- This part covers the control area of a portable tester, marks the dial's positions and gives the user three keys to press with a gloved finger.
- Datum: case centre in plan; heights from the seat.
- Seat: 0.35 mm deep, from x -65.2 to a round end of radius 29.2 about the dial at (36, -57), and 58.4 wide.
- Dial: 41.4 across, in a well of 43. Eight positions at 22.5 degrees, clockwise from off at 247.5.
- Switch plungers: 3.5 across, tops 0.35 above the seat, stroke 0.25, 1.6 N. TEST is at (-31.7, -73), the others at (-45.2, -57) and (-18.2, -57).
- The seat is cut 0.5 deeper under the keys: 18 across at TEST, 15.4 x 13.6 at the others.
- A 3 mm warning lamp shines through at (-45.2, -73).
- Dust must not enter at the keys.
- 5,000 a year.

Dust rules out gaps round the keys, so they are embossed in one unbroken polycarbonate film, 0.254 mm thick with adhesive behind. They stand 0.35 mm high, which brings their underside just onto the plungers. TEST is 12 mm across, the others 9.4 x 7.6. That leaves 3 mm of free film all round each key, which bends when it is pressed.

The dial's hole is 42 mm. It clears the dial by 0.3 mm and laps 0.5 over the edge of the well, which hides most of the gap. A 3.2 mm hole lets the lamp's light through; a separate clear patch seals it from behind.

Eight ticks, 6.8 x 1 mm, lie along the edge of the hole. They are 0.1 mm deep, so more than half of the film remains. The film is embossed hot, then a router engraves the ticks and trims the outline in one setting.

CAD program (FreeCAD, mm):

```python
"""Control overlay."""

import math

import FreeCAD as App
import Part
from FreeCAD import Vector

KEY_FILM = 0.254
EMBOSS, EMBOSS_TAPER = 0.35, 30  # the keys stand so high in their film
PANEL_LEFT, PANEL_R, PANEL_CORNER = -65, 29, 0.5
KNOB_AT = (36, -57)
POSITIONS, STEP, OFF_ANGLE = 8, 22.5, 247.5
TICK_R, TICK_LENGTH, TICK_WIDTH, TICK_DEPTH = 22.3, 6.8, 1, 0.1  # their ends are round
KNOB_HOLE = 42  # in the control overlay, which laps over the well's edge
KEY, TEST_KEY = (9.4, 7.6, 1), 12
TEST_AT, KEY_SPREAD = (-31.7, -73), 13.5
KEYS_AT = [(TEST_AT[0] + side * KEY_SPREAD, KNOB_AT[1]) for side in (-1, 1)]
KEYS = {"light": (KEY, KEYS_AT[0]), "hold": (KEY, KEYS_AT[1]), "test": (TEST_KEY, TEST_AT)}
LAMP_AT = (KEYS_AT[0][0], TEST_AT[1])
LAMP_HOLE = 3.2

Z_AXIS = Vector(0, 0, 1)


def tapered_bar(length, width, inset):
    """A bar along x, centred on the origin, whose long sides lean in by the inset."""
    x, y = -length / 2, width / 2
    section = Part.makePolygon([
        Vector(x, -y, 0),
        Vector(x, y, 0),
        Vector(x, y - inset, EMBOSS),
        Vector(x, -y + inset, EMBOSS),
        Vector(x, -y, 0),
    ])
    return Part.Face(section).extrude(Vector(length, 0, 0))


def key_pad(size, at):
    """Raises a size at a place from z = 0 to the emboss height, narrowing by the taper."""
    inset = EMBOSS * math.tan(math.radians(EMBOSS_TAPER))
    if isinstance(size, tuple):
        width, height, corner = size
        x, y = width / 2 - corner, height / 2 - corner
        pad = tapered_bar(2 * x, height, inset)
        parts = [tapered_bar(2 * y, width, inset).rotated(Vector(), Z_AXIS, 90)]
        quarter = Part.makeCone(corner, corner - inset, EMBOSS, Vector(), Z_AXIS, 90)
        for angle, cx, cy in ((0, x, y), (90, -x, y), (180, -x, -y), (270, x, -y)):
            parts.append(quarter.rotated(Vector(), Z_AXIS, angle).translated(Vector(cx, cy, 0)))
        pad = pad.multiFuse(parts).removeSplitter()
    else:
        pad = Part.makeCone(size / 2, size / 2 - inset, EMBOSS)
    return pad.translated(Vector(*at, 0))


def control_panel():
    x, y = KNOB_AT
    sides = Part.makePolygon([
        Vector(x, y + PANEL_R, 0),
        Vector(PANEL_LEFT, y + PANEL_R, 0),
        Vector(PANEL_LEFT, y - PANEL_R, 0),
        Vector(x, y - PANEL_R, 0),
    ])
    end = Part.Arc(
        Vector(x, y - PANEL_R, 0), Vector(x + PANEL_R, y, 0), Vector(x, y + PANEL_R, 0)
    ).toShape()
    panel = Part.Face(Part.Wire([*sides.Edges, end])).extrude(Vector(0, 0, KEY_FILM))
    corners = [
        edge
        for edge in panel.Edges
        if abs(edge.CenterOfMass.x - PANEL_LEFT) < 1e-6
        and abs(edge.tangentAt(edge.FirstParameter).z) > 0.9
    ]
    return panel.makeFillet(PANEL_CORNER, corners)


def tick_slot():
    """A tick on the origin, along y, cut down from z = 0."""
    r, y = TICK_WIDTH / 2, (TICK_LENGTH - TICK_WIDTH) / 2
    outline = Part.Wire([
        Part.LineSegment(Vector(r, -y, 0), Vector(r, y, 0)).toShape(),
        Part.Arc(Vector(r, y, 0), Vector(0, y + r, 0), Vector(-r, y, 0)).toShape(),
        Part.LineSegment(Vector(-r, y, 0), Vector(-r, -y, 0)).toShape(),
        Part.Arc(Vector(-r, -y, 0), Vector(0, -y - r, 0), Vector(r, -y, 0)).toShape(),
    ])
    return Part.Face(outline).extrude(Vector(0, 0, -TICK_DEPTH))


overlay = (
    control_panel()
    .cut(Part.makeCylinder(KNOB_HOLE / 2, KEY_FILM, Vector(*KNOB_AT, 0)))
    .cut(Part.makeCylinder(LAMP_HOLE / 2, KEY_FILM, Vector(*LAMP_AT, 0)))
)
for size, at in KEYS.values():
    pad = key_pad(size, at)
    overlay = overlay.fuse(pad.translated(Vector(0, 0, KEY_FILM)))
    overlay = overlay.cut(pad)

tick = tick_slot().translated(Vector(TICK_R, 0, 0))
ticks = [
    tick.rotated(Vector(), Z_AXIS, OFF_ANGLE - i * STEP).translated(Vector(*KNOB_AT, KEY_FILM))
    for i in range(POSITIONS)
]

result = overlay.cut(ticks).removeSplitter()
Part.show(result)
```
